The flight controller on top of our survey drone needs a rain cover that also carries the satellite antenna. Measure from the deck's top face, on the body's centre line.

The rim sits on a six-sided foam strip, 94.2 to 97.5 mm from centre to flats and squeezed to 2.1 mm high. Flats face 0°, 60° and so on. Behind each flat is a lug with an M3 thread, 6 mm up and 93.7 mm out; its face leans inward by 4°. The controller's top is 26 mm up and its cables need about 10 mm more. Its tray covers 150 × 98 mm, 10 to 12 mm up.

On top goes a 94 mm metal disc with six M3 screws at radius 38, the first at 45°, and a 12 mm cable hole in the centre. The screws take nuts inside the cover and end 9 mm below the disc. Disc and antenna weigh 160 g and see 4 g on landing. Two 2.4 GHz antennas are taped inside, so radio must pass. Sun, rain, −10 to 45 °C. We build 200 a year.

Radio has to pass, which rules out metal, and the cover lives in the sun, which favours ASA. At 200 a year I form it from sheet over one simple tool; an injection mould would cost far more for each cover.

Forming sets the shape: one open shell with a 2 mm wall and no undercuts. The skirt is 192 mm across flats at the rim and drafts 4°, matching the lugs. From 17.5 mm above the rim, six facets slope to a flat crown 102 mm across flats, which leaves 4 mm around the 94 mm disc. The shoulder has a 5 mm radius and the skirt's corners 26 mm, so the sheet is not drawn into sharp edges.

At 36 mm high on a 2.1 mm gasket, the inside stands 36 mm above the deck, 10 mm over the controller. The disc's screws end 7 mm below the crown's inside, which leaves only 3 mm over the controller there, so the cables must run between them. The six side holes are drilled square to the leaning skirt, so the screw heads sit flat. The disc's holes and the cable hole are drilled in the crown.

The model, in build123d:

```python
"""Cover. z runs up from the rim, which lies 2.1 mm above the deck's top face."""

from math import cos, radians, sin, tan
from build123d import *

FACE_ANGLES = [60 * k for k in range(6)]
M3_CLEAR = 3.4
COVER_APOTHEM, COVER_CORNER, COVER_DRAFT, COVER_SHOULDER = 96, 26, 4, 17.5
COVER_HEIGHT, CROWN_APOTHEM, CROWN_CORNER, COVER_WALL = 36, 51, 8, 2
COVER_SCREW_Z = 4
R_FLANGE_SCREW = 38
COAX_HOLE = 12
UP = (0, 0, 1)


def polar(r, angle):
    return r * cos(radians(angle)), r * sin(radians(angle))


def circle_of(r, count, first=0):
    return [polar(r, first + 360 * k / count) for k in range(count)]


def at(point, way=UP):
    """A place whose z points that way."""
    return Location(Plane(origin=point, z_dir=way))


def hexagon(apothem, corner, rotation=30):
    with BuildSketch() as outline:
        RegularPolygon(apothem, 6, major_radius=False, rotation=rotation)
        fillet(outline.vertices(), corner)
    return outline.sketch


FLANGE_SCREWS = circle_of(R_FLANGE_SCREW, 6, 45)
COVER_LEAN = tan(radians(COVER_DRAFT))
COVER_NORMAL = (cos(radians(COVER_DRAFT)), 0, sin(radians(COVER_DRAFT)))
COVER_SCREW_AT = (COVER_APOTHEM - COVER_SCREW_Z * COVER_LEAN, 0, COVER_SCREW_Z)


def cover_body(inset, below):
    """The cover's skirt and six facets as a solid, that much inside its skin and continued below its rim."""
    rows = [(-below, COVER_APOTHEM + below * COVER_LEAN - inset, COVER_CORNER - inset),
            (COVER_SHOULDER - 0.6 * inset, COVER_APOTHEM - (COVER_SHOULDER - 0.6 * inset) * COVER_LEAN - inset, COVER_CORNER - inset),
            (COVER_HEIGHT - inset, CROWN_APOTHEM - 0.2 * inset, CROWN_CORNER)]
    with BuildPart() as body:
        loft([Plane.XY.offset(z) * hexagon(apothem, corner) for z, apothem, corner in rows], ruled=True)
        fillet([e for e in body.edges() if abs(e.center().Z - rows[1][0]) < 0.01], 5 - inset)
    return body.part


with BuildPart() as cover:
    add(cover_body(0, 0))
    add(cover_body(COVER_WALL, 1), mode=Mode.SUBTRACT)
    with Locations(*FLANGE_SCREWS):
        Hole(M3_CLEAR / 2)
    Hole(COAX_HOLE / 2)
    with Locations(*[Rot(0, 0, a) * at(COVER_SCREW_AT, COVER_NORMAL) for a in FACE_ANGLES]):
        Hole(M3_CLEAR / 2, 4)

result = cover.part
```
